- A robot's cables rise through the hollow input shaft of its base reducer. That shaft spins at up to 4,000 rpm, and this part must keep the cables off it.
- Datum: the reducer's slow output face, with its axis upright.
- Output: recess 36 mm across, 2.5 mm deep.
- Turntable, bolted on top: counterbore 46 mm across and 3 mm deep over the datum, then a 32 mm hole.
- Fast shaft and its pulley: 36 mm bore, down to 84 mm below the datum.
- Below that, a fixed rubber grommet with a 28 mm bore; its top is 89.5 mm below the datum.
- Cables: a flat bundle about 25 mm wide, twisting 170° either way.
- The part turns with the output and is fitted from above.
- Needed: 400 a year.

The cables rub and twist inside this tube for the robot's whole life. Acetal is slippery, doesn't fray their covers and turns cleanly from bar.

The tube is 34 mm outside with a 30 mm bore. That leaves 1 mm all round to the fast shaft and room for the 25 mm bundle. The bore is also wider than the grommet's 28 mm, so the cables are gathered before they meet the tube's lower edge.

It reaches 86 mm below the output face. This covers the pulley's end by 2 mm and stays 3.5 mm above the fixed grommet.

At the top a 35.9 mm collar centres it in the output's recess. A flange 45.8 mm across and 3 mm thick fills the turntable's counterbore. The turntable holds it down, so it needs no screws. Both ends of the bore are chamfered where the bundle enters and leaves.

The model, in CadQuery:

```python
"""J1 tube."""

import cadquery as cq

TUBE1 = (34, 30, 46, 86)
TUBE_FLANGE_T = 3
recess, recess_depth = 36, 2.5

outer, bore, flange, pilot, length = TUBE1[0] / 2, TUBE1[1] / 2, TUBE1[2] / 2 - 0.1, recess / 2 - 0.05, TUBE1[3]
profile = [
    (bore + 0.5, -length),
    (outer, -length),
    (outer, -recess_depth),
    (pilot, -recess_depth),
    (pilot, 0),
    (flange, 0),
    (flange, TUBE_FLANGE_T),
    (bore + 1, TUBE_FLANGE_T),
    (bore, TUBE_FLANGE_T - 1),
    (bore, 0.5 - length),
]

result = cq.Workplane("XZ").polyline(profile).close().revolve(360, (0, 0, 0), (0, 1, 0))
```
